- Function: inner race of a pedal's outer ball row, and the means of setting the bearing's play. It stands still while cup and balls go round it.
- Positions are from the back of the cup's floor, going outward.
- Spindle: M8 x 1 thread from -1.5 to 15.5 mm.
- Cup: floor 1.15 mm thick with a 10 mm hole; 17.2 mm inside; rim at 6.5 mm.
- Balls: 13 of 3.175 mm on a 13.92 mm circle at 2.88 mm, touching the cone at 30 degrees on its outward side.
- A 1 mm keyed washer and a 4 mm locknut clamp it from outside, on the same thread.
- Tool access is from the outer end, down a 19.7 mm bore.
- Up to about 920 N across the axis; in normal riding the bending spindle tilts the row by about half a degree.
- Runs in grease. Make 40,000 a year.

A hard race and a fine adjustment have to share one small piece. It is cold formed from 16MnCr5 with its hexagon, pierced and tapped, then case hardened at the race end and ground there.

The race has a radius of 1.85 mm, 0.58 of the ball diameter, so the balls can move along it as the row tilts. It rises from a 10.64 mm waist, which leaves 1.3 mm of steel over the thread, to a 14 mm land. The gap from land to cup is 1.6 mm, too narrow for a ball to escape.

The hexagon is 12 mm across flats and 3.5 mm high, and a socket reaches it down the bore. At 7.5 mm in all, the cone ends 9.3 mm out and leaves thread for washer and locknut.

CAD program (FreeCAD, mm):

```python
"""Cone. z = 0 is its inner end, 1.76 mm out from the back of the cup's floor; +z points outward."""

from math import cos, radians, sin

import FreeCAD as App
import Part
from FreeCAD import Vector

CONTACT, RACE_ARC, LAND_LEAD = 30, 70, 0.8  # each cone's race spans RACE_ARC degrees, then slopes up to its land
BALL_PLAY = 0.02  # at each race: 0.14 of end play over the pedal's two ball rows, which leaves its nylon body room to swell
CUP_D = 19.5
CUP_WALL = 1.15


class Row:
    """A row of loose balls."""

    def __init__(self, ball_d, race_r, land_d):
        self.race_r, self.land_d = race_r, land_d
        shift = race_r - ball_d / 2 - BALL_PLAY  # from a race's centre to the ball's, along the line of contact
        shift_x = shift * cos(radians(CONTACT))
        corner_r = CUP_WALL + race_r  # outside the cup
        ball_x = CUP_D / 2 - corner_r + shift_x
        self.race_x = ball_x + shift_x  # centre of the cone's race
        self.waist_x = self.race_x - race_r
        self.end_x, self.race_h = self.race_x - race_r * cos(radians(RACE_ARC)), race_r * sin(radians(RACE_ARC))


OUTER = Row(ball_d=3.175, race_r=1.85, land_d=14)
TIP_D = 8
CONE_H, CONE_NOSE, CONE_AF, CONE_HEX_H = 7.5, 1, 12, 3.5

land, hex_z = OUTER.land_d / 2, CONE_H - CONE_HEX_H
waist = Vector(OUTER.waist_x, 0, CONE_NOSE)
race_end = Vector(OUTER.end_x, 0, CONE_NOSE + OUTER.race_h)
race_mid = Vector(
    OUTER.race_x - OUTER.race_r * cos(radians(RACE_ARC / 2)),
    0,
    CONE_NOSE + OUTER.race_r * sin(radians(RACE_ARC / 2)),
)

hex_r = CONE_AF / 2 / cos(radians(30))
corners = [Vector(hex_r * cos(radians(a)), hex_r * sin(radians(a)), hex_z) for a in range(0, 360, 60)]
hexagon = Part.Face(Part.makePolygon(corners + corners[:1])).extrude(Vector(0, 0, CONE_HEX_H))
bore = Part.makeCylinder(TIP_D / 2, CONE_H)

race = Part.Arc(waist, race_mid, race_end).toShape()
sides = Part.makePolygon([
    race_end,
    Vector(land, 0, race_end.z + LAND_LEAD),
    Vector(land, 0, hex_z),
    Vector(0, 0, hex_z),
    Vector(0, 0, 0),
    Vector(OUTER.waist_x, 0, 0),
    waist,
])
profile = Part.Face(Part.Wire([race] + sides.Edges))
cone = profile.revolve(Vector(0, 0, 0), Vector(0, 0, 1), 360).fuse(hexagon).cut(bore).removeSplitter()

result = cone
Part.show(result)
```
